Our 1:10 truck runs on stock rubber tyres clamped between two rim halves. This is the outer half; 240 a year. Zero is the tyre's middle plane, outward is positive.

- Tyre: bead seat 48.3 mm in diameter, outer bead from 12 to 16 mm. A loose ring inside presses the bead outward from 12.6 mm.
- Inner half: meets this one at -1.5 mm and has five M3 threads, 7 mm deep, on a 33 mm circle. M3x14 screws come from outside.
- Hub: a hexagon 12 mm across flats that enters from inside and ends at +3.5 mm. An M4 screw with a 7 mm head pulls the wheel onto it and has 3 mm of grip.

Nothing may stand out past the tyre's wall at 23 mm. A wedged wheel brings 2.4 N m through the hexagon; bumps press with 37 N. The wheels meet gravel and wet grass.

Clamping the bead is the main task. The barrel follows the 48.3 mm seat to 16 mm and rises there into a 45° flange 2.2 mm high. With the loose ring at 12.6 mm, the 4 mm bead is squeezed to 3.4 mm.

A mould for 240 rims a year would cost too much, so I print them in PETG, split face down. The flange's 45° slope then needs no support. The hexagon's ceiling would hang free, so two steps of one layer let it print as straight bridges round the screw hole.

The socket is 12.2 mm across flats and 5 mm deep. At 2.4 N m its flats see about 10 MPa on average. Its floor is 3 mm thick, as the M4 screw asks, and a collar surrounds the screw's head.

The web is 8 mm thick, which leaves the M3x14 screws 6 mm in the inner half. Five 5.5 mm holes lie between the screws. The outer edge ends at 19 mm, inside the tyre's wall.

CAD program (CadQuery, mm):

```python
"""Outer rim."""

import math
import cadquery as cq

CLEAR = 3.4
PLAY = 0.2
LEAD_IN = 0.4
LAYER = 0.2
WHEEL_Y = 112
BEAD_D = 48.3
BEAD_OUT = 16
RIM_FLANGE, RIM_BORE, RIM_SPLIT, RIM_FACE = 2.2, 43, -1.5, 6.5
RIM_BOLTS, RIM_BOLT_R = 5, 16.5
HEX_AF = 12
HEX_LONG = 7.5
HUB_END = 108


def rim_barrel(way):
    seat, edge = BEAD_D / 2, way * (BEAD_OUT + RIM_FLANGE + 0.8)
    return [(seat - LEAD_IN, RIM_SPLIT), (seat, RIM_SPLIT + way * LEAD_IN), (seat, way * BEAD_OUT), (seat + RIM_FLANGE, way * (BEAD_OUT + RIM_FLANGE)),
            (seat + RIM_FLANGE, edge), (RIM_BORE / 2 + 1.5, edge), (RIM_BORE / 2, edge - way * 3)]


seat, socket = HUB_END + HEX_LONG - WHEEL_Y, HEX_AF + PLAY
split_plane = cq.Workplane("XY", origin=(0, 0, RIM_SPLIT))
seat_plane = cq.Workplane("XY", origin=(0, 0, seat))

rim = (
    cq.Workplane("XZ")
    .polyline([(0, RIM_SPLIT), *rim_barrel(1), (RIM_BORE / 2, RIM_FACE + 1.5), (RIM_BORE / 2 - 1.5, RIM_FACE), (11.5, RIM_FACE), (9.5, RIM_FACE + 7),
               (5, RIM_FACE + 7), (5, RIM_FACE), (0, RIM_FACE)])
    .close()
    .revolve(360, (0, 0, 0), (0, 1, 0))
)
rim = rim.copyWorkplane(split_plane).polygon(6, socket / math.cos(math.radians(30))).cutBlind(seat - RIM_SPLIT)

# Two steps of one layer in a pocket's ceiling, so that it prints as straight bridges round its hole.
rim = rim.copyWorkplane(seat_plane).rect(4.4, socket).cutBlind(LAYER)
rim = rim.copyWorkplane(seat_plane).rect(4.4, 4.4).cutBlind(2 * LAYER)

rim = rim.copyWorkplane(split_plane).circle(4.4 / 2).cutThruAll()
rim = rim.copyWorkplane(split_plane).polarArray(RIM_BOLT_R, 0, 360, RIM_BOLTS).circle(CLEAR / 2).cutThruAll()
rim = rim.copyWorkplane(split_plane).polarArray(RIM_BOLT_R, 180, 360, RIM_BOLTS).circle(5.5 / 2).cutThruAll()

result = rim
```
